- A ring round the push button that locks the ankle of a prosthetic leg. It closes the gap between button and housing and gives the fingertip a tidy edge to find.
- The housing has a flat-bottomed recess, 17 mm across, with its floor 15.5 mm from the leg's middle plane. The outside of the housing is about 18 mm from that plane.
- The button is 11 mm across. Its face stands at 26 mm when the ankle is free and has to be pushed home to 22 mm.
- No load but knocks and the finger. Socks and trouser hems brush past it.
- 500 a year.

The finger must be able to push the button fully home, so the ring has to end below 22 mm. I stop it at 21, which leaves the button 1 mm proud when locked. That makes the ring 5.5 mm high, and it stands about 3 mm out of the housing.

Its outside is 16.9 mm, which leaves 0.1 mm in the recess for a film of adhesive; with no load on it, a bond is enough. The bore is 11.4 mm, so the button slides without touching. A 0.4 mm chamfer leads the ring into the recess.

The outer edge is rounded by 1.5 mm, so cloth slides over it. It is turned from 7075 bar and anodised.

CAD program (build123d, mm):

```python
"""Button bezel.

z = 0 is the floor of the housing's recess, SPOOL_SEAT out from the leg's middle plane; z points outward. BEZEL_FACE is measured from the middle plane.
"""

from build123d import *

BOND = 0.1
LEAD = 0.4  # lead-in chamfers
BEZEL_D = 17
BEZEL_FACE = 21
ANKLE_BUTTON_D = 11
SPOOL_SEAT = 15.5


def lathe_section(*points):
    """Half a turned section through points (r, z); three numbers (r, z, radius) reach that point by an arc."""
    with BuildSketch(Plane.XZ) as sketch:
        with BuildLine():
            for a, b in zip(points, points[1:] + points[:1]):
                RadiusArc(a[:2], b[:2], b[2]) if len(b) > 2 else Line(a[:2], b)
        make_face()
    return sketch.sketch


def bezel_section():
    r, bore, high = (BEZEL_D - BOND) / 2, ANKLE_BUTTON_D / 2 + 0.2, BEZEL_FACE - SPOOL_SEAT
    return (bore, 0), (r - LEAD, 0), (r, LEAD), (r, high - 1.5), (r - 1.5, high, -1.5), (bore, high)


with BuildPart() as part:
    revolve(lathe_section(*bezel_section()), Axis.Z)

result = part.part
```
